Hang a gear motor under a kit car's frame: one each side, one shape for both, 40,000 a year. Datum: wheel axis at the gearbox's middle; y rearward, z up.

- Gearbox: 18.8 wide, 22.5 high, y = -26.3 to 11.3. A 5.4 mm shaft leaves one side through a 9 × 0.4 mm collar. Pegs of 4 mm stand out at y = -11. The rear tab, 3 thick and 5.4 high, has a 3 mm hole at y = 14.3. The motor continues forward.
- Frame: 4.8 mm cross axles at y = -32 and -24, z = 24, between beams 8.2 mm apart.
- Battery holder: underside at z = 27.7; ST2.2 screws reach 5.1 mm below it at y = -9.5 and 5.5.
- An M3 × 30 bolt through the tab enters a standoff whose face is 12.5 mm inboard.

Loads: 60 N on each axle, in opposite directions; 25 N down from the battery; 23 N up at the wheel, 26.5 mm outboard.

A sleeve closed at the rear holds the gearbox on all sides, and the motor slides in from the front. Slots 6 mm wide along both sides let the shaft and pegs pass, and shallow grooves clear the collar. Having them on both sides makes one moulding serve left and right.

The long core needs draft, which would leave the gearbox loose at the front. Eight straight ribs keep 0.1 mm of play along its length.

Ears on the rear wall flank the tab and reach 12.5 mm to each side. One bolt then locks the motor and clamps the standoff, which stops the wheel's 23 N from splaying the holder.

On top, a 7.8 mm lug fits between the beams. It has cross holes for both axles and runs on to y = 11.7, past the rear screw, with 1.75 mm pilots. A flared foot spreads its load over the top wall, which the core's draft thins from 1.8 mm at the rear to 1.3 mm at the front. ABS, injection moulded.

The model, in build123d:

```python
"""Motor holder. A slotted sleeve: the gear motor slides in from the front, and a bolt through the ears and its tab locks it.

The bolts and the standoff tie the two holders together below the battery tray: 50 N on the cells is 21 N of pull in that tie."""

import math
from build123d import *

STUD = 8
BEAM_W = 7.4
BEAM_T = 7.8
PIN_HOLE = 4.9
POCKET_W = 4.8  # cored pockets between the holes
POCKET_RING = 7
WEB = 1.4
AXLE_D = 4.8
AXLE_RIB = 1.8
SLIP = 0.1  # a cross hole is this much larger than its axle
GRIP = (0.04, 1.5)  # two ribs in it: closer than the axle is wide by, and long; from moulds true to 0.01 they take 10 to 18 N to push
GRIP_RAMP = 0.6  # at each end of a rib
LEAD_IN = 0.3
FLARE = (0.2, 1.1)  # mouth of a cross hole: wider on each side by, long
DRAFT = 0.7
SLOPE = math.tan(math.radians(DRAFT))
TIE_Y = (0, 2 * STUD, 6 * STUD)
SHORT_Y = TIE_Y[2] - STUD  # second axle through the rails and the motor holders
SCREW_D = 2.2
SCREW_PILOT = 1.75
SCREW_SHORT = 6.5
WHEEL_Y = 9 * STUD
WHEEL_Z = -3 * STUD
DRIVE_X = 2.5 * STUD
CASE_W = 22.5
CASE_HALF = 9.4
CASE_FRONT = -26.3
CASE_REAR = 11.3
COLLAR_D = 9
COLLAR_H = 0.4
TAB_X = 14.3
TAB_T = 3
HOLDER_WALL = 1.8
HOLDER_PLAY = 0.1
HOLDER_SLOT = 6
HOLDER_ROOM = (CASE_HALF + HOLDER_PLAY, CASE_W / 2 + HOLDER_PLAY, CASE_REAR + HOLDER_PLAY)
HOLDER_REAR = HOLDER_ROOM[2] + HOLDER_WALL
GUIDE_W = 1.2
GUIDE_Z = 9
TAB_WINDOW = (TAB_T + HOLDER_PLAY, 7)
EAR_D = 6.6  # ears on the rear wall, each side of the gear motor's tab
EAR_HOLE = 3.3
HEXAGON_STANDOFF_L = 15  # length
EAR_X = DRIVE_X - HEXAGON_STANDOFF_L / 2
LUG_AXLES = [SHORT_Y - WHEEL_Y, TIE_Y[2] - WHEEL_Y]
LUG_HOLES = [-2 * STUD, 0]
LUG_END = STUD  # under the rear cell
LUG_WEB = (CASE_FRONT + 1, BEAM_W / 2 - STUD)  # front and rear of the web that it stands on
LUG_FOOT = (4, 1.2)  # spreads the lug's load over the top wall
TRAY_Y = 62.5
CELL_PITCH = 15
TRAY_SCREWS = [(x, y) for x in (DRIVE_X, -DRIVE_X) for y in (0, CELL_PITCH)]
UP = (Align.CENTER, Align.CENTER, Align.MIN)
DOWN = (Align.CENTER, Align.CENTER, Align.MAX)
REARWARD = (Align.CENTER, Align.MAX, Align.CENTER)


def cross(more=0.0):
    """Section of the 4.8 mm cross axle."""
    with BuildSketch() as section:
        Rectangle(2 * AXLE_D, AXLE_RIB + more)
        Rectangle(AXLE_RIB + more, 2 * AXLE_D)
        fillet(section.vertices().sort_by_distance((0, 0, 0))[:4], 0.3)
        Circle((AXLE_D + more) / 2, mode=Mode.INTERSECT)
    return section.sketch


def band(path, width):
    """A strip with round ends along a path."""
    with BuildSketch() as strip:
        for a, b in zip(path, path[1:]):
            SlotCenterPoint((Vector(a) + Vector(b)) / 2, b, width)
    return strip.sketch


def pockets(path, holes, slot=None):
    """The waisted pockets that core a beam out between its holes."""
    with BuildSketch() as cores:
        add(band(path, POCKET_W))
        with Locations(*holes):
            Circle(POCKET_RING / 2, mode=Mode.SUBTRACT)
        if slot:
            add(band(slot, POCKET_RING), mode=Mode.SUBTRACT)
    return cores.sketch


def cross_hole(length, mouths=(1, -1), grip=GRIP):
    """The room of a cross hole along z, flared at its mouths. The axle slides in it; in a through hole two ribs grip its tips and spring the eye oval."""
    flare = min(FLARE[1], length / 7)
    land = {side: length / 2 - flare * (side in mouths) for side in (1, -1)}
    crest, foot, reach = (AXLE_D - grip[0]) / 2, (AXLE_D + SLIP) / 2 + 0.05, grip[1] / 2
    with BuildPart() as room:
        with BuildSketch(Plane.XY.offset(-land[-1])):
            add(cross(SLIP))
        extrude(amount=land[1] + land[-1])
        for side in mouths:
            for z, more in ((land[side], SLIP), (length / 2, SLIP + 2 * FLARE[0])):
                with BuildSketch(Plane.XY.offset(side * z)):
                    add(cross(more))
            loft()
        if len(mouths) == 2:
            for turn in (-45, 135):
                with BuildSketch(Plane.XZ.rotated((0, 0, turn))):
                    Polygon((crest, reach), (crest, -reach), (foot, -reach - GRIP_RAMP), (foot, reach + GRIP_RAMP), align=None)
                revolve(axis=Axis.Z, revolution_arc=90, mode=Mode.SUBTRACT)
    return room.part


def holder_room(past=1.0):
    """The drafted room of a TT gear motor in its holder, with grooves for its collar and a window for its tab, less eight ribs that guide it."""
    wide, high, rear = HOLDER_ROOM
    guide, groove = rear - CASE_FRONT - 1.5, COLLAR_D / 2 + 2 * HOLDER_PLAY
    with BuildPart() as room:
        with BuildSketch(Plane.XZ.offset(-rear)):
            RectangleRounded(2 * wide, 2 * high, 0.5)
        extrude(amount=rear - CASE_FRONT + past, taper=-DRAFT)
        with BuildSketch(Plane.XZ.offset(-groove)):
            Rectangle(2 * (wide + COLLAR_H), 2 * groove)
        extrude(amount=groove - CASE_FRONT + past, taper=-0.5)
        with BuildSketch(Plane.XZ.offset(-TAB_X - EAR_D / 2 - 0.2)):
            Rectangle(*TAB_WINDOW)
        extrude(amount=EAR_D + 1, taper=-0.5)
        with Locations(*[(x, rear, z) for x in (-wide / 2, wide / 2) for z in (high + 0.5, -high - 0.5)]):
            Box(GUIDE_W, guide, 1, align=REARWARD, mode=Mode.SUBTRACT)
        with Locations(*[(x, rear, z) for x in (wide + 0.5, -wide - 0.5) for z in (-GUIDE_Z, GUIDE_Z)]):
            Box(1, guide, GUIDE_W, align=REARWARD, mode=Mode.SUBTRACT)
    return room.part


wide, high, rear = HOLDER_ROOM
top = high + HOLDER_WALL
axles, holes, end = [(y, -WHEEL_Z) for y in LUG_AXLES], [(y, -WHEEL_Z) for y in LUG_HOLES], (LUG_END, -WHEEL_Z)
with BuildPart() as holder:
    with BuildSketch(Plane.YZ) as side:
        with Locations((CASE_FRONT, 0)):
            Rectangle(HOLDER_REAR - CASE_FRONT, 2 * top, align=(Align.MIN, Align.CENTER))
        fillet(side.vertices().group_by(Axis.X)[-1], 2)
    extrude(amount=wide + HOLDER_WALL, both=True, taper=DRAFT)
    with BuildSketch(Plane.YZ):
        with Locations((TAB_X, 0)):
            Circle(EAR_D / 2)
    extrude(amount=EAR_X, both=True, taper=DRAFT)
    with BuildSketch(Plane.YZ) as lug:  # lies between the rails, and runs on under the battery tray
        add(band([axles[0], end], BEAM_W))
        with Locations((LUG_WEB[0], high + 1)):
            Rectangle(LUG_WEB[1] - LUG_WEB[0], -WHEEL_Z - high - 1, align=(Align.MIN, Align.MIN))
        fillet(lug.vertices().filter_by(lambda v: abs(v.Y + WHEEL_Z + BEAM_W / 2) < 1e-6 and axles[0][0] + 1 < v.X < LUG_END - 1), 1.5)
    extrude(amount=BEAM_T / 2, both=True, taper=DRAFT)
    with BuildSketch(Plane.XY.offset(top - 0.2)):
        with Locations((0, LUG_WEB[0])):
            Rectangle(BEAM_T + 2 * LUG_FOOT[0], LUG_WEB[1] - LUG_WEB[0] + LUG_FOOT[0] + 1, align=(Align.CENTER, Align.MIN))
    extrude(amount=LUG_FOOT[1], taper=68)
    for way in (1, -1):
        face = Plane.YZ.offset(way * BEAM_T / 2)
        with BuildSketch(face):
            with Locations((sum(LUG_WEB) / 2, (top - WHEEL_Z - BEAM_W / 2) / 2)):
                RectangleRounded(LUG_WEB[1] - LUG_WEB[0] - 2 * HOLDER_WALL, POCKET_W, 1)
            add(pockets([axles[0], holes[0]], [*axles, holes[0]]))
        extrude(amount=-way * (BEAM_T - WEB) / 2, taper=DRAFT, mode=Mode.SUBTRACT)
        with BuildSketch(face):  # shallow beside the tray's screws
            add(pockets([holes[0], end], holes))
        extrude(amount=-way * (BEAM_T / 2 - SCREW_D), taper=DRAFT, mode=Mode.SUBTRACT)
    with Locations(Plane.YZ), Locations(*axles):
        add(cross_hole(BEAM_T), mode=Mode.SUBTRACT)
    with BuildSketch(Plane.YZ):
        with Locations(*holes):
            Circle(PIN_HOLE / 2)
        with Locations((TAB_X, 0)):
            Circle(EAR_HOLE / 2)
    extrude(amount=EAR_X, both=True, taper=-DRAFT, mode=Mode.SUBTRACT)
    with Locations(*[Location((way * EAR_X, TAB_X, 0), (0, -way * 90, 0)) for way in (1, -1)]):
        Cone(EAR_HOLE / 2 + EAR_X * SLOPE + LEAD_IN, EAR_HOLE / 2, EAR_X * SLOPE + LEAD_IN, align=UP, mode=Mode.SUBTRACT)
    with Locations(*[(0, TRAY_Y + y - WHEEL_Y, BEAM_W / 2 - WHEEL_Z) for x, y in TRAY_SCREWS if x > 0]):
        Cylinder(SCREW_PILOT / 2, SCREW_SHORT - 0.3, align=DOWN, mode=Mode.SUBTRACT)
    add(holder_room(), mode=Mode.SUBTRACT)
    with BuildSketch(Plane.YZ):
        Circle(HOLDER_SLOT / 2)
        Rectangle(-2 * CASE_FRONT, HOLDER_SLOT, align=(Align.MAX, Align.CENTER))
        with Locations((CASE_FRONT, 0)):
            Rectangle(HOLDER_SLOT - 0.8, HOLDER_SLOT - 0.8, rotation=45)  # lead-in
    extrude(amount=2 * wide, both=True, mode=Mode.SUBTRACT)

result = holder.part
```
